Site rules require a safety flag on a small driverless vehicle. Its holder needs a fixing point at the rear.

- The fixing point is welded to the back of a level 22 mm steel tube that runs across the vehicle.
- The flag holder has an M12 stem that points forward. Its axis lies 19 mm below the tube's axis.
- Wind and shaking bring up to 10 N m, bending the fixing point fore and aft.
- A lamp lies below; its top is 50 mm under the tube's axis and must stay clear.
- People reach past it, so it must not cut hands.
- It stays outdoors in all weather.
- Quantity: 10 a year.

A flat tab against the tube's back is enough, since the stem only needs a face and a hole. It is laser cut from 4 mm S235, which welds readily to the tube.

The tab is 40 mm wide. The 13 mm hole for the M12 stem leaves 27 mm of metal, and that section decides the thickness: 10 N m over 27 × 4² / 6 = 72 mm³ gives 139 MPa, below the 235 MPa yield.

Above the hole the tab reaches 8 mm past the tube's axis, so the line where it touches the tube lies inside its height and can be welded at both ends. Below the hole it runs on for 22 mm from the centre and clears the lamp by 9 mm. In front, the tube leaves just enough room for a thin nut with one flat upward, so the stem is turned instead.

The corners have a 5 mm radius, and tumbling breaks the edges for passing hands. Bare S235 would rust outdoors, so the tab is powder coated together with the tube after welding.

The model, in build123d:

```python
"""Flag tab: x runs across the vehicle, y up and z to the rear. The origin is the hole's centre on the face that touches the tube, 19 mm below the tube's axis."""

import math
from functools import cache
from build123d import *

def corners(points, radius, closed=False):
    """Straights and arcs through a line of points; radius is one number, or one for each point."""
    points = [Vector(*p) for p in points]
    radii = radius if isinstance(radius, (list, tuple)) else [radius] * len(points)
    turns = []
    for k, p in enumerate(points):
        if not radii[k] or not closed and k in (0, len(points) - 1):
            turns.append([p])
            continue
        back, on = (points[k - 1] - p).normalized(), (points[(k + 1) % len(points)] - p).normalized()
        half = math.radians(back.get_angle(on)) / 2
        run = radii[k] / math.tan(half)
        turns.append([p + back * run, p + (back + on).normalized() * (radii[k] / math.sin(half) - radii[k]), p + on * run])
    edges = []
    for k, turn in enumerate(turns):
        if len(turn) == 3:
            edges.append(Edge.make_three_point_arc(*turn))
        after = turns[(k + 1) % len(turns)][0]
        if (closed or k + 1 < len(turns)) and (after - turn[-1]).length > 1e-6:
            edges.append(Edge.make_line(turn[-1], after))
    return Wire(edges)


def outline(points, radius=0):
    """A flat face with rounded corners."""
    turning = sum(a[0] * b[1] - a[1] * b[0] for a, b in zip(points, [*points[1:], points[0]]))
    if turning < 0:
        points, radius = points[::-1], radius[::-1] if isinstance(radius, (list, tuple)) else radius
    return Face(corners(points, radius, closed=True))


def holes(diameter, places):
    """Round holes in the sketch being drawn."""
    with Locations(*places):
        Circle(diameter / 2, mode=Mode.SUBTRACT)


def plate(points, radius, thickness, bores=()):
    """A flat piece from its outline and its holes, each (diameter, places)."""
    with BuildPart() as flat:
        with BuildSketch():
            add(outline(points, radius))
            for diameter, places in bores:
                holes(diameter, places)
        extrude(amount=thickness)
    return flat.part


TAB_T = 4


@cache
def make_flag_tab():
    return plate([(-20, -22), (20, -22), (20, 27), (-20, 27)], 5, TAB_T, [(13, [(0, 0)])])


result = make_flag_tab()
```
